Three places in a robot's shoulder and upper arm need the same small support, to which a moving cable harness is tied beside a joint.

Each place has a machined aluminium seat, 11 mm wide or more, with two M4 threads 10 mm apart. Take the nearer thread as datum and measure along the line through both. The seat ends 5.5 mm or more before the datum, and the tie must hold the harness 25 mm before it, over open space. The harness's middle runs 9 mm above the support's upper face, along it.

The tie must not wander. The harness may tug with 50 N in any direction while the arm swings. Indoor air, some grease.

Three to an arm makes 4,500 a year.

Seat and tie point lie at one level, so a flat strip is enough and no bend is needed. It is laser cut from 2 mm S235 and zinc plated. One shape serves all three places.

The strip is 12 mm wide, hardly wider than the smallest seat, and 48 mm long. Two 4.5 mm holes match the threads. The tie point lies 21.2 mm beyond the screw's head, and the harness 10 mm above the strip's middle. The worst tug therefore lifts the strip and leans 25° toward the screws, with a lever of √(21.2² + 10²) = 23.4 mm: 50 N gives 1,170 / 8 = 146 MPa, against a yield of 235.

At the tie the strip narrows to a neck 7 mm wide and 6 long. The tie lies in it and cannot slide either way, and the full-width tip behind it is the stop. A tug along the strip, 10 mm above its middle, gives 500 / 4.7 = 107 MPa there, so the neck is not the weakest place. The outer corners are rounded to 1.5 mm to spare the harness's braid.

The part in OpenSCAD (millimetres):

```openscad
// Flat cable bracket. It lies on its seat at z = 0, with the harness above. The datum, the nearer thread, is at x = 12, and the tie at x = -13.

$fn = 96;
eps = 0.01;

CLEAR = 4.5;  // M4, ISO 273
BRACKET_T = 2;
BRACKET_W = 12;
BRACKET_FOOT = 28;
BRACKET_HOLES = [12, 22];
BRACKET_NECK = [7, 6];  // width and length of the neck for the cable tie
BRACKET_TIE = 7;  // its middle from the tip
tongue = 20;

module rounded(size, radius) {
    offset(r = radius)
        offset(delta = -radius)
            square(size, center = true);
}

// A strip with two screw holes at +x and a neck for the cable tie near its other end.
module bracket_blank() {
    difference() {
        translate([(BRACKET_FOOT - tongue) / 2, 0])
            rounded([BRACKET_FOOT + tongue, BRACKET_W], 1.5);
        for (side = [-1, 1])
            translate([BRACKET_TIE - tongue, side * (BRACKET_W + BRACKET_NECK[0]) / 2])
                rounded([BRACKET_NECK[1], BRACKET_W], 1);
    }
}

difference() {
    linear_extrude(BRACKET_T)
        bracket_blank();
    for (x = BRACKET_HOLES)
        translate([x, 0, -eps])
            cylinder(d = CLEAR, h = BRACKET_T + 2 * eps);
}
```
